- Holds a water jet cutting nozzle beside an upright bracket and lets the operator set height, tilt and distance to the work.
- Datum: the bracket's outer face. The bracket is 5 mm thick, with an upright slot 14.4 mm wide.
- The arm must slide along the slot, tilt 30° each way and lock in any position. The tilt must not shift while it is being locked.
- Nozzle: a hexagon body, 22 mm across flats, its axis parallel to the bracket and 24.5 mm out from the datum. It slides 17.5 mm lengthways and locks separately.
- The hose's whip restraint needs a place to hook on.
- Loads: 100 N of jet reaction along the nozzle and 2 kg of hose.
- Spray and garnet grit. 100 a year.

One clamped stud can give both height and tilt, so the arm is a block with a 14 mm threaded stud. It starts as 35 x 20 mm bright 304 bar, which needs no work on its long faces; the stud is turned on one end.

The stud's 29 mm are used up by the 5 mm bracket, a 12.8 mm full nut and 11 mm of spanner flats. A spanner on those flats holds the tilt while the nut is tightened. The jet bends the stud by only 100 x 24.5 = 2,450 N·mm, about 14 MPa at the thread core.

A broached hexagon hole, 22.2 mm across flats, guides the nozzle over 20 mm and keeps it from turning. The walls beside it are 6.4 mm thick. One takes an M5 screw that presses on a flat of the nozzle. Near the outer end, a 4 mm cross hole takes the whip restraint.

The model, in CadQuery:

```python
"""Nozzle arm. Its shoulder is z = 0 and its stud points along +z; the nozzle passes through it along y."""

import cadquery as cq

EDGE = 1
ARM_L = 48
ARM_W = 35
ARM_H = 20
ARM_BORE_AT = 24.5
ARM_SPARE_AT = 41.5
ARM_CLAMP_UP = 3
ARM_HEX = 22.2  # the nozzle's hexagon slides through the arm, to set the stand-off
STUD_D = 14
STUD_L = 29
STUD_FLATS = 11
STUD_FLATS_L = 11
STUD_RUN_OUT = 3

stud = cq.Workplane("XY").circle(STUD_D / 2).extrude(STUD_L).faces(">Z").edges().chamfer(EDGE)
flats = (  # spanner flats, to hold the tilt while the nut is tightened
    cq.Workplane("XZ")
    .pushPoints([(-STUD_FLATS, STUD_L), (STUD_FLATS, STUD_L)])
    .rect(STUD_FLATS, 2 * STUD_FLATS_L)
    .extrude(STUD_D, both=True)
    .edges("|Y")
    .fillet(STUD_RUN_OUT)
)
bore = (
    cq.Workplane("XZ")
    .center(0, -ARM_BORE_AT)
    .polygon(6, ARM_HEX, circumscribed=True)
    .extrude(ARM_H, both=True)
)
clamp = cq.Workplane("YZ").center(ARM_CLAMP_UP, -ARM_BORE_AT).circle(5 / 2).extrude(-ARM_W)
spare = cq.Workplane("YZ").center(0, -ARM_SPARE_AT).circle(4 / 2).extrude(ARM_W, both=True)  # for the hose's whip restraint

arm = (
    cq.Workplane("XY")
    .box(ARM_W, ARM_H, ARM_L)
    .translate((0, 0, -ARM_L / 2))
    .union(stud.cut(flats))
    .cut(bore)
    .cut(clamp)
    .cut(spare)
)

result = arm
```
